Closes the opening through which a robot's turret is bolted down.

- Datum: the knee, a straight edge across the turret. Behind it the saddle is level; in front it falls at 48 degrees. The knee has a flat, 0.4 mm deep.
- Opening: 55 x 70 mm, from 1 to 56 mm behind the knee. Screwdriver holes of 10.4 mm break through the slope as well, the outer two reaching 5.4 mm forward of the knee, measured level.
- A rubber buffer begins 9.5 mm down the slope; the raised pad of another begins 64.5 mm behind the knee.
- Four M3 threads: 7 and 57 mm behind the knee, 42 mm to each side.
- Level width between the cheeks: 119 mm.
- The arm comes to rest on the front buffer, 4 mm above the slope.
- Indoors, IP40, visible. 200 a year.

One piece has to cover a level opening and holes on a slope, so it is a sheet with a single bend of 48 degrees. The level part runs 64 mm back and the lip 9 mm down, each ending 0.5 mm from its neighbour. The lip covers the outer screwdriver holes; the buffer covers the rest of the middle ones.

I make it 94 mm wide, which takes the screws at 42 mm with 5 mm of edge and stays on the level floor.

The sheet is 5052-H32, 1.5 mm thick: it bends without cracking, and on the slope it stays under the arm's 4 mm. The inside radius of 2 mm reaches 0.2 mm into the corner, which the knee's flat allows for.

It is laser-cut with 3 mm corners, bent, tumbled and painted to match the turret.

The part in CadQuery (millimetres):

```python
"""Saddle lid, where it sits on the robot: x is forward and z up, and the knee runs along y at x = 20, z = 245."""

import math
import cadquery as cq


def polar(r, angle, centre=(0, 0)):
    return centre[0] + r * math.cos(math.radians(angle)), centre[1] + r * math.sin(math.radians(angle))


SADDLE_Z = 245
SADDLE_X = 20
SADDLE_SLOPE = 48

CLEAR = {2: 2.4, 2.5: 2.9, 3: 3.4, 4: 4.5, 5: 5.5, 6: 6.6}

LID_HALF, LID_BACK, LID_FRONT, LID_T, LID_BEND, LID_CORNER = 47, 64, 9, 1.5, 2, 3

foot = polar(LID_FRONT, -SADDLE_SLOPE, (SADDLE_X, SADDLE_Z))
inner = (SADDLE_X, SADDLE_Z)
outer = (SADDLE_X + LID_T * math.tan(math.radians(SADDLE_SLOPE / 2)), SADDLE_Z + LID_T)

lid = (
    cq.Workplane("XZ")
    .polyline([
        (SADDLE_X - LID_BACK, SADDLE_Z), inner, foot, polar(LID_T, 90 - SADDLE_SLOPE, foot),
        outer, (SADDLE_X - LID_BACK, SADDLE_Z + LID_T),
    ])
    .close()
    .extrude(LID_HALF, both=True)
)
for (x, z), radius in ((inner, LID_BEND), (outer, LID_BEND + LID_T)):
    lid = lid.edges(cq.selectors.NearestToPointSelector((x, 0, z))).fillet(radius)
lid = lid.edges().filter(lambda e: e.geomType() == "LINE" and abs(e.Length() - LID_T) < 0.001).fillet(LID_CORNER)

screws = (
    cq.Workplane("XY", origin=(SADDLE_X - LID_BACK / 2, 0, SADDLE_Z))
    .rarray(2 * 25, 2 * 42, 2, 2)
    .circle(CLEAR[3] / 2)
    .extrude(LID_T)
)

result = lid.cut(screws)
```
